We need a fitting that joins a 10 mm bore hose to a filter housing: 4,000 a year, one design for both ports.

Take the wide end of the port's sealing cone as zero, outward positive. The cone is 90°, from 11 diameter down to a 7.5 flow bore. A 12.2 relief runs to 1.3, then M12 x 1 female thread to the housing's face. That face is at 8.5 on one port and at 6.5 on the other. On the first port a finger knob begins just beyond the face, 10.25 from the axis, and the fitting must turn past it.

It is tightened once with a spanner, at no more than 10 N m, and then stays in through daily washing, 134 °C steam and 180 °C dry heat. Pressure is 20 bar. No sealant, grease or loose gasket, please.

With no gasket allowed, I seal steel on steel. The stub ends in a 1.2 radius that touches the cone on a 9.7 circle. At 10 N m the M12 thread gives about 10,000 / (0.2 × 12) = 4.2 kN. It presses on the stub between thread and nose, 10.4 outside and 7.5 inside: 41 mm², so 102 MPa, half of what 316 yields at.

All of that force must reach the cone, so the hexagon stops 1 mm short of the nearer face and 3 mm short of the other. It is 17 across flats; its corners reach 9.8 from the axis and pass the knob.

The tail is 20 long with two barbs of 11.2, which stretch the hose by 12%. Their gentle side faces the oncoming hose and the back is a 45° flank that a turning tool can follow. The bore is 7.5 throughout, matching the port.

The barbs alone don't hold the hose at 20 bar. On the 11.2 circle the pressure pushes it off with 2 × 98.5 = 197 N, and I reckon their grip at only about 70 N. So each hose gets a stainless screw clip, 9 wide and rated for 20 bar on that hose, between the hexagon and the outer barb, where there is 13 mm of room; its screw points away from the knob. It goes on the parts list, one to each nipple.

It is turned from 316 bar, the hexagon milled, then electropolished.

The part in OpenSCAD (millimetres):

```openscad
// Hose nipple. z = 0 is the back of the hexagon, 9.5 outward of the wide end of the port's cone; outward is up.

$fn = 96;

CORNER = 0.4;  // radius in turned corners
PORT_D = 12;
PORT_PITCH = 1;
PORT_DEPTH = 9.5;
FLOW_D = 7.5;
PORT_CORE = PORT_D - PORT_PITCH;
HEX_AF = 17;
HEX_T = 6;
HEX_FACE = 16.4;
HEX_BEVEL = 30;
HEX_CORNERS = HEX_AF / cos(30);
HEX_BLANK = HEX_CORNERS + 0.2;  // turned diameter, before the flats are cut
TAIL_LENGTH = 20;  // leaves 13 between the hexagon and the outer barb for the hose's screw clip, 9 wide
TAIL_FOOT = 11.6;
TAIL_ROOT = 9.4;
TAIL_CREST = 11.2;
TAIL_TIP = 9;
TAIL_FIRST = 6.8;
TAIL_PITCH = 7.5;
TAIL_LAND = 1.2;
TAIL_BLEND = 8;
STUB_D = 10.4;  // seated once, at 10 N m; it stays in for cleaning
STUB_ROUND = 1.2;
UNDERCUT_L = 1.6;
STUB_THREAD = 9.1;
STUB_END = -PORT_DEPTH - (PORT_CORE - STUB_D) / 2 - STUB_ROUND * (2 - sqrt(2));

function unit(v) = v / norm(v);

// Points of the arc of radius r that rounds corner p between its neighbours a and b.
function arc(a, p, b, r) =
    let (u = unit(a - p), v = unit(b - p), m = unit(u + v),
         turn = 180 - acos(u * v),
         side = sign(v[0] * u[1] - v[1] * u[0]),
         c = p + m * r / cos(turn / 2),
         mid = atan2(-m[1], -m[0]),
         n = max(4, ceil(turn / 10)))
    [for (i = [0:n])
        let (t = mid + side * turn * (i / n - 0.5))
        c + r * [cos(t), sin(t)]];

// Half section of a turned piece, from corners [diameter, z, radius of the corner].
module outline(corners) {
    n = len(corners);
    p = [for (c = corners) [c[0] / 2, c[1]]];
    polygon([for (i = [0:n - 1])
        each corners[i][2] > 0
            ? arc(p[(i + n - 1) % n], p[i], p[(i + 1) % n], corners[i][2])
            : [p[i]]]);
}

// Corners of a hose tail with two barbs, from its foot at z0: root, crest and end of the land of each, then the tip.
function hose_tail(z0) = [
    [TAIL_FOOT, z0, CORNER],
    for (z = [z0 + TAIL_LENGTH - TAIL_FIRST - TAIL_PITCH, z0 + TAIL_LENGTH - TAIL_FIRST])
        each [
            [TAIL_ROOT, z - (TAIL_CREST - TAIL_ROOT) / 2, CORNER],
            [TAIL_CREST, z, CORNER],
            [TAIL_CREST, z + TAIL_LAND, TAIL_BLEND]
        ],
    [TAIL_TIP, z0 + TAIL_LENGTH, CORNER]
];

step = (PORT_D - STUB_D) / 2;
bevel = (HEX_BLANK - HEX_FACE) / 2 * tan(HEX_BEVEL);

module nipple() {
    difference() {
        rotate_extrude()
            outline([
                [FLOW_D, STUB_END, 0],
                [STUB_D, STUB_END, STUB_ROUND],
                [STUB_D, -STUB_THREAD, 0],
                [PORT_D, -STUB_THREAD + step, 0],
                [PORT_D, -UNDERCUT_L - step, 0],
                [STUB_D, -UNDERCUT_L, 0],
                [STUB_D, 0, 0],
                [HEX_FACE, 0, 0],
                [HEX_BLANK, bevel, 0],
                [HEX_BLANK, HEX_T - bevel, 0],
                [HEX_FACE, HEX_T, 0],
                each hose_tail(HEX_T),
                [FLOW_D, HEX_T + TAIL_LENGTH, 0]
            ]);
        linear_extrude(HEX_T)
            difference() {
                circle(HEX_CORNERS);
                circle(d = HEX_CORNERS, $fn = 6);
            }
    }
}

nipple();
```
